This is the upright plate from which a stacker's two forks stand out, 150 a year; all heights here are from the forks' top face and all widths from the centre line. Each fork, a channel 172 mm wide and 70 mm deep with an 8 mm web and, at the heel, flanks 18 mm thick, is centred at 200 mm and brings 3.7 kNm; behind the plate, two cheeks from 185 to 205 mm rise to 430 mm, and a cross-bar lies between -5 and 45 mm. Under the bar, a 10 mm rib behind each flank of the forks reaches down to -70 mm; on the bar lies the lift chains' shelf, 120 mm wide and 20 mm thick, which is welded to the plate too. When lowered, the plate straddles two floor legs 100 mm wide, also centred at 200 mm, with tops at -20 mm and a sensor lead that reaches 9 mm off their inner sides. It also carries a backrest on four M8 screws at ±167 mm, 110 and 390 mm high, an M18 x 1 sensor at -55 mm, 42 mm down, and a junction box on two M4 screws at ±25 mm, 34 mm down.

The plate gathers the welds of forks, bar, ribs, shelf and cheeks, so it is one flat piece of 20 mm S355, cut by laser, 580 mm wide at the forks and 500 mm high.

- At the bottom it reaches 290 mm from the middle, 4 mm past the forks, for the outer weld.
- Higher up it narrows to 210 mm, 5 mm past the cheeks, for the same reason.
- Two notches, 136 mm wide, let it down over the legs and their leads. They end 14 mm below the forks' top, so 6 mm of plate is left under the web for its inner weld and 6 mm of air over the leg. Their sides are flush with the forks' flanks, which are welded right through, for no ledge is left there for an inner fillet. The 22 mm of plate outside each notch would bend under the flank's thrust alone; the ribs take it to the bar.
- A window of 290 x 250 mm between the cheeks saves 11 kg.

The thickness also gives the M8 and M18 threads their full length. The M4 holes are blind, from the rear.

The model, in CadQuery:

```python
"""Heel plate: x is the width from the centre line, y the height from the floor with the forks raised, their top face at 1890; z = 0 is the forks' side."""

import math
import cadquery as cq

SIDES = (-1, 1)


def tan(degrees):
    return math.tan(math.radians(degrees))


def grid(centre, across, up):
    """The corners of a rectangle of holes."""
    return [(centre[0] + a * across / 2, centre[1] + b * up / 2) for a in (SIDES if across else (0,)) for b in (SIDES if up else (0,))]


PITCH = {3: 0.5, 4: 0.7, 5: 0.8, 6: 1, 8: 1.25, 10: 1.5, 12: 1.75, 16: 2}
DRILL_POINT = 118
LEG_Y = 200
EYE_D = 18
FORK_TOP = 1890
FORK_H = 70
HEEL_T = 20
HEEL_TOP = 2320
HEEL_HALF = 290
STILE_HALF = 210
HEEL_WINDOW, HEEL_NOTCH = (145, 1995, 2245), (136, 14)
PALLET_SENSOR_AT = (-55, 1848)
JUNCTION_Z = 1864
JUNCTION_SCREWS = grid((0, -8), 50, 0)
REST_SCREWS = grid((0, 2140), 334, 280)


def threaded(d, depth):
    """The tool for a blind threaded hole, down from its mouth; under the thread the core hole goes three pitches deeper."""
    core, end = round(d - PITCH[d], 1), depth + 3 * PITCH[d]
    return (
        cq.Workplane("XZ")
        .polyline([(0, 0), (d / 2, 0), (d / 2, -depth), (core / 2, -depth), (core / 2, -end), (0, -end - core / 2 / tan(DRILL_POINT / 2))])
        .close()
        .revolve(360, (0, 0), (0, 1))
    )


def mirrored(half):
    """The corners of a whole outline from those of its right half."""
    return [*half, *[(-x, y) for x, y in half[::-1]]]


def at_height(*heights):
    """Picks the edges whose centres lie at one of the heights."""
    return lambda edge: any(abs(edge.Center().y - y) < 0.01 for y in heights)


low, (window, sill, lintel), (notch, under) = FORK_TOP - FORK_H, HEEL_WINDOW, HEEL_NOTCH

opening = (
    cq.Workplane("XY", origin=(0, (sill + lintel) / 2, 0))
    .rect(2 * window, lintel - sill)
    .extrude(HEEL_T)
    .edges("|Z")
    .fillet(20)
)

plate = (
    cq.Workplane("XY")
    .polyline(mirrored([
        (LEG_Y - notch / 2, low), (LEG_Y - notch / 2, FORK_TOP - under), (LEG_Y + notch / 2, FORK_TOP - under), (LEG_Y + notch / 2, low),
        (HEEL_HALF, low), (HEEL_HALF, FORK_TOP + 12), (STILE_HALF, FORK_TOP + 50), (STILE_HALF, HEEL_TOP),
    ]))
    .close()
    .extrude(HEEL_T)
    .edges("|Z")
    .filter(at_height(FORK_TOP - under, FORK_TOP + 12, HEEL_TOP))
    .fillet(10)
    .edges("|Z")
    .filter(at_height(FORK_TOP + 50))
    .fillet(20)
    .cut(opening)
)

plate = plate.cut(cq.Workplane("XY").pushPoints(REST_SCREWS).circle(8 / 2).extrude(HEEL_T))
plate = plate.cut(cq.Workplane("XY").pushPoints([PALLET_SENSOR_AT]).circle(EYE_D / 2).extrude(HEEL_T))  # M18 x 1
for y, z in JUNCTION_SCREWS:
    plate = plate.cut(threaded(4, 12).translate((y, JUNCTION_Z + z, HEEL_T)))

result = plate
```
